- Links two levelling rods at a robot's elbow, and stays level as the arm moves.
- Datum: its bearing axis in the rods' plane; x rearward, z up, y outward.
- Two tapered bearings, 30 x 55 x 17 overall, from y 48 to 90 with 8 mm between them. The axle's flange ends at y 40.
- A 55 x 5 mm seal lies inside them; outside, an 82 mm cap with four M5 on 70 mm.
- Rod pins, 20 mm, at (250, 72) and (-238, 106), each in 62 mm of bore from y 16 to 78; flanges 50 mm, four M5 on 38 mm.
- If the forearm rises too far, a 50 x 30 mm buffer strikes upward at (-115, 103), y 27, tilted 12.5°, with up to 9.7 kN (14 kN if the switch fails; the part may then bend and be changed).
- Half a degree after first contact, a switch facing outward at (-174, 85), y 13, must see metal within 4 mm.
- 300 yearly; dusty air.

In normal work the rods pull gently; the buffer's blow sets the section. The body is a triangle 30 mm thick with a 26 mm web and two windows. I estimate 160 MPa in it against a yield of about 205 for A356 hardened to T6. With the arm leaning fully back, the corner of the rear window comes close to that limit, so the rocker is inspected after a blow.

Aluminium keeps weight off the elbow, and sand casting forms the bosses, ledge and switch vane in one piece. It is cast flat and then milled on both sides.

Both bearings sit in one straight 55 mm bore, cut in one set-up together with the pins' holes, so all three axes stay parallel. A groove in its middle takes a circlip as their abutment in place of a machined shoulder.

The buffer strikes inside the web's plane, so a ledge reaches inward to it, and a rib ties the ledge to the front boss. The vane leaves 2 mm to the switch.

The part in CadQuery (millimetres):

```python
"""Rocker. Here y counts from the robot's middle plane, 90 mm inward of the rods' plane: the brief's y plus 90."""

import math
import cadquery as cq


def polar(r, angle, centre=(0, 0)):
    return (centre[0] + r * math.cos(math.radians(angle)), centre[1] + r * math.sin(math.radians(angle)))


def grid(dx, dy):
    return [(sx * dx / 2, sy * dy / 2) for sx, sy in ((-1, -1), (1, -1), (1, 1), (-1, 1))]


def turn(axis, angle):
    return cq.Location((0, 0, 0), axis, angle)


TAP_D, TAP_PITCH, TAP_DEPTH = 5, 0.8, 11
TAP_RUN = 3  # pitches drilled beyond a blind thread
DRAFT, BLEND = 1.2, 4  # of the castings
SLOPE = math.tan(math.radians(DRAFT))
TIGHT = 0.02  # off the seat of a bearing's cup, or on the journal of its inner ring
LEVER, REAR_ANGLE, FRONT_ANGLE = 260, 16, 156  # short sides of the two parallelograms
ROD_Y = 90
REAR, FRONT = polar(LEVER, REAR_ANGLE), polar(LEVER, FRONT_ANGLE)
RISE = 12
STOP_PLAY = 0.5
RISE_BUFFER_W, RISE_BUFFER_H = 30, 32
LUG_Y = (44, 95)
SWITCH_R = 194
SWITCH_ANGLE = 13
SWITCH_Y = 103
SWITCH_GAP = 2
RISEN = turn((0, 1, 0), RISE + STOP_PLAY)  # the forearm, seen from the rocker, where they meet
SHELF_S, SHELF_Y, SHELF_Z = (107, 163), 131, 44
RISE_FACE = (cq.Location((-sum(SHELF_S) / 2, LUG_Y[1], SHELF_Z)) * turn((1, 0, 0), -DRAFT)
             * cq.Location((0, SHELF_Y - LUG_Y[1] - RISE_BUFFER_W / 2, 0)))
EYE_W = 26
BOSS_R = 27
PIN_D = 20
PIN_LEAD = 0.5
PIN_CIRCLE = 38
BOSS_GAP = 3
BOSS_NEAR = ROD_Y + EYE_W / 2 + BOSS_GAP
ROCKER_BOSS = 62

ROCKER_Y, ROCKER_T, ROCKER_WEB, ROCKER_RIM, ROCKER_EDGE = 149, 30, 26, 8, 23  # its thickness bears the rise stop
ROCKER_HUB_R = 46
ROCKER_HUB_Y = (132, 186)
ROCKER_WINDOWS = [([(-232, 103), (-18, 89), (-64, 6)], (17, 22, 9)), ([(24, 84), (262, 74), (52, 8)], (18, 16, 6))]
ROCKER_BEARING = (30, 55, 17)
STUB_SHOULDER = 138
VANE, VANE_ANGLE = (22, 35), SWITCH_ANGLE + RISE + 1.5  # it opens the switch 1 degree past the controller's limit
STRIKER_FACE = RISEN * RISE_FACE * cq.Location((0, 0, RISE_BUFFER_H))
STRIKER_ENDS, STRIKER_Y, STRIKER_INSET = (-46, 34), 98, 2  # a ledge behind the top bar meets the forearm's buffer
STRIKER_RIB_W, STRIKER_RIB_Y, STRIKER_RIB_END, STRIKER_RAMP = 20, 125, 0, 9  # a rib leads from the front boss through the ledge, and runs out over the hub
ROCKER_BORE_R = (ROCKER_BEARING[1] - TIGHT) / 2  # both cups sit in it, against a circlip and two spacers between them
ROCKER_BORE_LEAD = 0.8
SPACER_T = 3
CIRCLIP_Y = STUB_SHOULDER + ROCKER_BEARING[2] + SPACER_T
CIRCLIP_GROOVE = (58, 2.15)
ROCKER_CAP_CIRCLE = 70


def contour(arcs):
    """A closed wire in the xz plane: arcs (start, middle, end), joined by straight lines."""
    start, middle, end = arcs[0]
    path = cq.Workplane("XZ").moveTo(*start).threePointArc(middle, end)
    for start, middle, end in arcs[1:]:
        path = path.lineTo(*start).threePointArc(middle, end)
    return path.close().val()


def rounded(corners, radii):
    """A wire in the xz plane from its corners, each rounded by its radius."""
    arcs = []
    for k, (corner, r) in enumerate(zip(corners, radii)):
        tip = cq.Vector(*corner)
        back = (cq.Vector(*corners[k - 1]) - tip).normalized()
        ahead = (cq.Vector(*corners[(k + 1) % len(corners)]) - tip).normalized()
        half = back.getAngle(ahead) / 2
        points = (tip + back * (r / math.tan(half)),
                  tip + (back + ahead).normalized() * (r / math.sin(half) - r),
                  tip + ahead * (r / math.tan(half)))
        arcs.append([(p.x, p.y) for p in points])
    return contour(arcs)


def belt(circles):
    """The wire of a belt round the circles (x, z, r); they are listed counter-clockwise."""
    ways = [math.degrees(math.atan2(b[1] - a[1], b[0] - a[0]) - math.acos((a[2] - b[2]) / math.dist(a[:2], b[:2])))
            for a, b in zip(circles, circles[1:] + circles[:1])]
    arcs = []
    for k, a in enumerate(circles):
        start, sweep = ways[k - 1], (ways[k] - ways[k - 1]) % 360
        arcs.append([polar(a[2], start + sweep * f, a) for f in (0, 0.5, 1)])
    return contour(arcs)


def slab(outline, y0, y1, draft=DRAFT):
    """An outline in (x, z), drawn from y0 to y1 and narrowing by the draft."""
    end = outline.offset2D(-abs(y1 - y0) * math.tan(math.radians(draft)), "intersection")[0]
    wires = [outline.translate(cq.Vector(0, y0, 0)), end.translate(cq.Vector(0, y1, 0))]
    return cq.Workplane(obj=cq.Solid.makeLoft(wires, True))


def boss(x, z, r, y0, part, y1):
    """A round boss along y, drafted both ways from the parting."""
    r0, r1 = r - (part - y0) * SLOPE, r - (y1 - part) * SLOPE
    return (
        cq.Workplane("XY", origin=(x, 0, z))
        .polyline([(0, y0), (r0, y0), (r, part), (r1, y1), (0, y1)])
        .close()
        .revolve(360, (0, 0, 0), (0, 1, 0))
    )


def on_plan(place, *points):
    """Points of a placed frame, seen along y."""
    return [(p[0], p[2]) for p in ((place * cq.Location(point)).toTuple()[0] for point in points)]


def vane():
    edge = turn((0, 1, 0), VANE_ANGLE) * cq.Location((-SWITCH_R, 0, 0))
    plan = rounded(on_plan(edge, *[(x, 0, z + VANE[1] / 2) for x, z in grid(*VANE)]), [4] * 4)
    return [slab(plan, ROCKER_Y, y, 2) for y in (SWITCH_Y + SWITCH_GAP, ROCKER_Y + 2)]


def striker():
    """The ledge and its rib lie within the outline of the top bar."""
    def under_edge(x, depth=0):
        return (x, FRONT[1] + (x - FRONT[0]) * (FRONT[1] - REAR[1]) / (FRONT[0] - REAR[0]) + ROCKER_EDGE - STRIKER_INSET - depth)

    face_y = STRIKER_FACE.toTuple()[0][1]
    far, near = on_plan(STRIKER_FACE, *[(x, ROCKER_Y - face_y, 0) for x in STRIKER_ENDS])
    ledge = slab(rounded([far, near, under_edge(near[0]), under_edge(far[0])], [BLEND] * 4), ROCKER_Y, STRIKER_Y)
    plan = [under_edge(FRONT[0], 1), under_edge(FRONT[0], STRIKER_RIB_W), under_edge(far[0], STRIKER_RIB_W - 2), (far[0], far[1] + 1), (near[0], near[1] + 1),
            under_edge(STRIKER_RIB_END, STRIKER_RIB_W), under_edge(STRIKER_RIB_END, 1)]
    c, s = polar(1, STRIKER_RAMP)
    ramp = cq.Workplane(cq.Plane((near[0], STRIKER_RIB_Y, 0), (c, s, 0), (-s, c, 0))).rect(400, 400).extrude(-50)
    return [ledge, slab(rounded(plan, [BLEND] * 7), ROCKER_Y, STRIKER_RIB_Y).cut(ramp)]


def rocker_casting():
    def outline(inset):
        return belt([(0, 0, ROCKER_HUB_R - 3 - inset), (*REAR, ROCKER_EDGE - inset), (*FRONT, ROCKER_EDGE - inset)])

    def on_web(shape):
        return abs(abs(shape.Center().y - ROCKER_Y) - ROCKER_WEB / 2) < 0.01

    part = slab(outline(0), ROCKER_Y, ROCKER_Y + ROCKER_T / 2, 4).union(slab(outline(0), ROCKER_Y, ROCKER_Y - ROCKER_T / 2, 4))
    for way in (1, -1):
        part = part.cut(slab(outline(ROCKER_RIM), ROCKER_Y + way * (ROCKER_T / 2 + 0.5), ROCKER_Y + way * ROCKER_WEB / 2, 30))
    part = part.union(boss(0, 0, ROCKER_HUB_R, ROCKER_HUB_Y[0], ROCKER_Y, ROCKER_HUB_Y[1]))
    for at in (REAR, FRONT):
        part = part.union(boss(*at, BOSS_R, BOSS_NEAR, ROCKER_Y, BOSS_NEAR + ROCKER_BOSS))
    part = part.edges().filter(on_web).fillet(1.5)
    for way in (1, -1):
        for window in ROCKER_WINDOWS:
            part = part.cut(slab(rounded(*window), ROCKER_Y, ROCKER_Y + way * ROCKER_T, -8))
    webs = part.faces("|Y").filter(on_web).vals()
    part = part.newObject([edge for web in webs for window in web.innerWires() for edge in window.Edges()]).fillet(1.5)
    for feature in striker() + vane():
        part = part.union(feature)
    return part


def tap(part, x, y, z, circle):
    """Four blind threads round a boss. Threads are plain, at their major diameter."""
    return (
        part.copyWorkplane(cq.Workplane("ZX", origin=(x, y, z)))
        .polarArray(circle / 2, 45, 360, 4)
        .cboreHole(TAP_D - TAP_PITCH, TAP_D, TAP_DEPTH, TAP_DEPTH + TAP_RUN * TAP_PITCH)
    )


near_y, far_y = ROCKER_HUB_Y
lead_r = ROCKER_BORE_R + ROCKER_BORE_LEAD
bore = (
    cq.Workplane("XY")
    .polyline([
        (0, near_y - 0.5), (lead_r, near_y - 0.5), (lead_r, near_y), (ROCKER_BORE_R, near_y + ROCKER_BORE_LEAD),
        (ROCKER_BORE_R, far_y - ROCKER_BORE_LEAD), (lead_r, far_y), (lead_r, far_y + 0.5), (0, far_y + 0.5),
    ])
    .close()
    .revolve(360, (0, 0, 0), (0, 1, 0))
)
groove = cq.Workplane("ZX", origin=(0, CIRCLIP_Y, 0)).circle(CIRCLIP_GROOVE[0] / 2).extrude(CIRCLIP_GROOVE[1])

part = rocker_casting().cut(bore)
part = tap(part, 0, far_y, 0, ROCKER_CAP_CIRCLE)
for x, z in (REAR, FRONT):
    # the reamed bore of a rod pin, and the threads for its flange
    seat = cq.Workplane("ZX", origin=(x, BOSS_NEAR + ROCKER_BOSS, z))
    part = part.copyWorkplane(seat).pushPoints([(0, 0)]).cskHole(PIN_D, PIN_D + 2 * PIN_LEAD, 90)
    part = tap(part, x, BOSS_NEAR + ROCKER_BOSS, z, PIN_CIRCLE)

result = part.cut(groove)
```
